Two of these plates, face to face, make the rocker that joins a pair of wheels under a sliding glass panel and shares the load between them. From the pivot's centre, the axles lie 28 mm to each side at the same height. Pivot and axle ends are 4 mm pins; the pivot also has a knurled band, 4.2 mm across, that is pressed into one plate of the pair. Each wheel turns on a ball bearing 5 mm wide whose inner ring alone may be touched, inside a diameter of 7.5 mm; the wheel is 6.8 mm wide and 26 mm across. A ramp 7.6 mm wide works between the plates above the pivot. Carriage walls stand 11.4 mm apart around the pair. There is 7 mm free above the axle line, and a rail lies 10.5 mm below it. The pivot brings 450 N to the pair. Wet and gritty; 80,000 a year.

The plate must hold the inner ring yet stay off the wheel. A flat plate can't, so it is dimpled at each axle. The dimples rise 1.5 mm and end in a 7.1 mm flat, inside the allowed 7.5 mm. The plates then stand 8 mm apart inside, clear of wheel and ramp, and 11 mm outside. The hollows on the outer face also give the axle heads room.

The outline is a slot shape, 69 x 13 mm, 1.5 mm thick, with three 4.1 mm holes. At the pivot each plate sees 112 N at each end on 28 mm. Through the hole's section that is about 77 MPa, against a yield of some 230 for 304.

One progressive die pilots, dimples, pierces and blanks it from strip.

The model, in CadQuery:

```python
"""Rocker plate. Lies on its outer face; the dimples bear on the bearings' inner rings."""

import cadquery as cq

WHEELBASE = 56
BEARING_W = 5
ROCKER_T, ROCKER_H, ROCKER_W, ROCKER_HOLE, DIMPLE_D = 1.5, 13, 11, 4.1, 7.1
DIMPLE_H = (ROCKER_W - BEARING_W) / 2 - ROCKER_T

dimples = (
    cq.Workplane("XY")
    .rarray(WHEELBASE, 1, 2, 1)
    .eachpoint(cq.Solid.makeCone(DIMPLE_D / 2 + DIMPLE_H, DIMPLE_D / 2, DIMPLE_H))
)

plate = (
    cq.Workplane("XY")
    .slot2D(WHEELBASE + ROCKER_H, ROCKER_H)
    .extrude(ROCKER_T)
    .union(dimples.translate((0, 0, ROCKER_T)))
    .cut(dimples)
    .faces("<Z")
    .workplane(origin=(0, 0, 0))
    .rarray(WHEELBASE / 2, 1, 3, 1)
    .hole(ROCKER_HOLE)
)

result = plate
```
